- Holds the power button in the plastic deck of a rescue buoy and seals the deck round it, IP68.
- Button: M16 x 1 thread, 15 mm long, screwed in from outside with thread sealant.
- Between button and this part lies the base of a flip guard, 25 mm in diameter and flat underneath.
- Deck: a flat with a 16.5 mm hole, and two blind M3 inserts 28 mm apart, centred on it.
- A sponge gasket, 1.5 mm thick and 33.4 mm in diameter, goes on the deck; squeeze it to about 1 mm.
- A socket's flange begins 22 mm from the button's axis.
- Pressed by thumb, knocked now and then, wetted by salt water.
- Yearly need: 1,000.

Screwing the button into a metal ring means that nobody has to hold a nut behind the deck. Stainless 316 stands the salt water, and the part is round, so it is turned from bar with only two holes to drill.

It is 36 mm in diameter, which leaves 4 mm to the neighbouring socket, and 4 mm thick. A pocket in the underside, 34 mm wide and 1 mm deep, takes the gasket. The rim round it lands on the deck and stops the squeeze at a third of the sponge's thickness, however hard the screws are pulled. Above the pocket 3 mm are left for the M16 x 1 thread, which is three turns. Water that gets under the guard's base could follow this thread into the hull, past the gasket; the thread sealant stops it, so the button must not go in dry.

The guard's base reaches 12.5 mm from the axis, and further at its hinge, so it lies over part of both screw heads at 14 mm. The two holes are therefore countersunk, so that the heads lie flush and the guard sits flat.

The part in build123d (millimetres):

```python
"""Button flange."""

from build123d import *

BUTTON_D, BUTTON_FLANGE, BUTTON_POCKET, BUTTON_SCREWS = 16, (36, 4), 34, 28
THIN_SET = 1
UP = (Align.CENTER, Align.CENTER, Align.MIN)
SIDES = (1, -1)  # either side of the button's axis


def pair(place, pitch):
    return [place * Pos(side * pitch / 2, 0) for side in SIDES]


diameter, thick = BUTTON_FLANGE
with BuildPart() as flange:
    Cylinder(diameter / 2, thick, align=UP)
    Cylinder(BUTTON_POCKET / 2, THIN_SET, align=UP, mode=Mode.SUBTRACT)
    Cylinder(BUTTON_D / 2, thick, align=UP, mode=Mode.SUBTRACT)  # M16 x 1, for the push button
    with Locations(*pair(Pos(0, 0, thick), BUTTON_SCREWS)):
        CounterSinkHole(1.7, 3.4, counter_sink_angle=90)

result = flange.part
```
